- Two of these guide the hand-turned shaft of a coffee grinder, one at each end of a plastic column; 200,000 a year.
- Datum: the column's end face. The column has a 10.5 mm bore, straight for 8 mm but for a chamfer at its mouth, 0.3 mm a side and 0.5 mm deep, and is at least 14 mm across outside.
- Shaft: 7.94 mm, steel. It should have no more than 0.1 mm of play, as it centres the burrs.
- At the top end, the shaft's 11 mm collar must run 6.0 mm above the datum. At the bottom end a steel washer, 14 mm outside and 8.1 mm inside, runs at the same distance.
- A spring loads both with 10 to 13 N; a hand leaning on the crank adds 38 N at the top. Side load: up to 55 N.
- The top one passes through a lid with a 12.5 mm hole, 3.6 to 4.0 mm above the datum. Closer in, the lid leaves 14 mm across up to 2 mm.
- Runs dry, among coffee dust.

Acetal runs dry against steel, so both ends get the same moulded acetal bush.

A 10.6 mm spigot presses 0.1 mm tight into the column, and a flange, 13.5 mm across and 1.5 mm thick, sets its depth. Pressing squeezes the spigot's bore by an amount that is hard to hold. The shaft therefore does not run there: that bore is opened to at least 8.3 mm.

The running land sits in the head, outside the column, where nothing squeezes it. It is 4.5 mm long and reamed to 8.0 mm, which leaves 0.06 mm of play. At 55 N the pressure is 55 / (8 x 4.5) = 1.5 MPa, which is light for acetal.

The head is 12 mm across, so it clears the lid's hole by 0.25 mm a side. Its end face, 6 mm above the flange's seat, carries the collar or the washer.

The part in OpenSCAD (millimetres):

```openscad
// Bush. Its head bears the shaft's collar at the top of the column, and the spring's washer at the foot. The shaft runs in the head, clear of the squeezed spigot.

$fn = 96;

TAPER = 0.6;
DRAFT = tan(TAPER);
BUSH_D = 10.5;
BUSH_TIGHT = 0.1;
BUSH_L = 8;
BUSH_FLANGE_D = 13.5;
BUSH_FLANGE_T = 1.5;
BUSH_LAND = 4.5;
BUSH_HEAD_D = 12;
BUSH_HEAD_H = 6;
BORE_D = 8;  // of the bushes

bore = BORE_D / 2;
spigot = (BUSH_D + BUSH_TIGHT) / 2;
head = BUSH_HEAD_D / 2;
land = BUSH_HEAD_H - 0.3;

function point(c) = [c[0], c[1]];
function unit(v) = v / norm(v);

// The arc that rounds corner p, between its neighbours a and b.
function fillet(a, p, b, radius, steps = 12) =
    let (
        u = unit(a - p),
        v = unit(b - p),
        half = acos(u * v) / 2,
        centre = p + unit(u + v) * radius / sin(half),
        start = p + u * radius / tan(half) - centre,
        from = atan2(start[1], start[0]),
        sweep = sign(cross(-u, v)) * (180 - 2 * half)
    )
    [for (i = [0 : steps])
        let (angle = from + sweep * i / steps)
        centre + radius * [cos(angle), sin(angle)]];

// An upright face through corners [r, z] or [r, z, fillet radius].
module profile(corners) {
    n = len(corners);
    polygon([for (i = [0 : n - 1])
        let (c = corners[i])
        each len(c) == 3
            ? fillet(point(corners[(i + n - 1) % n]), point(c), point(corners[(i + 1) % n]), c[2])
            : [c]]);
}

module section() {
    profile([
        [bore + 0.25, -BUSH_L],
        [spigot - 0.25, -BUSH_L],
        [spigot, 0.8 - BUSH_L],
        [spigot, 0, 0.3],
        [BUSH_FLANGE_D / 2, 0],
        [BUSH_FLANGE_D / 2, BUSH_FLANGE_T],
        [head, BUSH_FLANGE_T, 0.3],
        [head - BUSH_HEAD_H * DRAFT, BUSH_HEAD_H, 0.5],
        [bore + 0.25, BUSH_HEAD_H],
        [bore, land],
        [bore, land - BUSH_LAND],
        [bore + 0.15, 0]
    ]);
}

rotate_extrude() section();
```
